- Holds one main blade of a 35 kg unmanned helicopter and lets it change pitch on a fixed 12 mm spindle.
- Datum: rotor centre, distances outward along the spindle. The hub leaves room from 29 mm.
- Radial bearings 12 x 28 x 8 mm at 29 to 37 and 61 to 69.
- A 0.5 mm shim, then a 12 x 28 x 11 mm thrust bearing to 80.5; its washer and screw end at 89.5.
- Blade root: 18 mm thick, 44 mm wide, with a 10 mm hole at 120. It reaches 18 mm inboard of the hole and must fold 100° each way.
- Blade bolt: 10 mm shoulder, 35 mm long.
- The blade should point 2° up from the spindle.
- Pitch lever: 10 mm wide foot, 15.5 mm from the axis, with 4.5 mm holes at 41 and 49.
- Pull 5.9 kN; bending about 54 N m at 2 g.
- Outdoors, in spray. 400 a year.

Bearing bores and fork have to share one body, because the whole pull passes through it. I turn and bore it from 7075-T6, then mill the fork.

A web with an 18 mm hole stands between the bearings. It pushes the outer bearing's outer ring against the shim and thrust bearing, so the pull reaches the spindle's end there. The barrel is 34 mm across, with 3 mm of wall over the bearings. The lever's flat thins this to 1.5 mm locally; its two M4 threads sit in the web, where they get 6.5 mm.

The fork is 40 mm across. Its 18 mm slot, outer flats and bolt hole are milled in jaws that lean 2°, which gives the blade its upward angle. The slot is open at both sides for folding. The flats are 35.5 mm apart, so the nut clamps the cheeks and not the 35 mm shoulder. The 28.5 mm bore runs out through the fork and leaves about 3.8 mm of cheek round the bolt: 2.95 kN/(10 x 3.8) = 78 MPa.

CAD program (CadQuery, mm):

```python
"""Main grip, drawn from the rotor's centre: z runs outward along the spindle, and -x points up."""

import cadquery as cq

SIDES = (1, -1)  # the fork's lower and upper cheek
TIGHT = 0.01  # an M7 seat lies so far under its nominal size
BEARINGS = {"6002": (15, 32, 9), "6001": (12, 28, 8), "6801": (12, 21, 5),
            "6800": (10, 19, 5), "6807": (35, 47, 7), "688": (8, 16, 5), "686": (6, 13, 5)}  # ISO 15
PRECONE = 2  # each fork points its blade up, so that the blade's pull balances its lift
GRIP_FLAT = 15.5
ARM_SCREWS = (41, 49)
MAIN_GRIP = dict(d=34, start=29, outer_bearing=61, bearing="6001", web=18, room=28.5, collar=82, fork=92, fork_d=40, bolt=120, end=134, root=18, pin=10, flat=17.75)


def grip_body(g, precone=0, edge=0.3):
    """A bearing each side of a web, room for the thrust bearing, and the fork, which leans toward -x about the bolt's middle."""
    _, seat, width = BEARINGS[g["bearing"]]
    start, outer, bolt, end, r = g["start"], g["outer_bearing"], g["bolt"], g["end"], g["fork_d"] / 2
    body_r, seat_r, web_r, room_r = g["d"] / 2, (seat - TIGHT) / 2, g["web"] / 2, g["room"] / 2
    body = (
        cq.Workplane("XZ")
        .polyline([
            (seat_r + edge, start), (body_r - edge, start), (body_r, start + edge),
            (body_r, g["collar"]), (r, g["collar"]),
            (r, end - edge), (r - edge, end), (room_r + edge, end), (room_r, end - edge),
            (room_r, outer + width), (seat_r, outer + width), (seat_r, outer),
            (web_r, outer), (web_r, start + width), (seat_r, start + width), (seat_r, start + edge),
        ])
        .close()
        .revolve(360, (0, 0, 0), (0, 1, 0))
    )

    slot = cq.Workplane("XY", origin=(0, 0, g["fork"] - bolt)).rect(g["root"], 2 * r).extrude(r + bolt - g["fork"])
    flats = (
        cq.Workplane("XY", origin=(0, 0, bolt - end))
        .pushPoints([(side * (g["flat"] + r + 1) / 2, 0) for side in SIDES])
        .rect(r + 1 - g["flat"], 2 * r)
        .extrude(r + end - bolt)
    )
    pin = cq.Workplane("YZ").circle(g["pin"] / 2).extrude(r, both=True)
    for tool in (slot, flats, pin):
        body = body.cut(tool.rotate((0, 0, 0), (0, 1, 0), -precone).translate((0, 0, bolt)))
    return body


arm_flat = cq.Workplane("XY").center(0, -(GRIP_FLAT + 20) / 2).rect(20, 20 - GRIP_FLAT).extrude(56)
arm_screws = cq.Workplane("XZ").pushPoints([(0, z) for z in ARM_SCREWS]).circle(2).extrude(20)

result = grip_body(MAIN_GRIP, PRECONE).cut(arm_flat).cut(arm_screws)
```
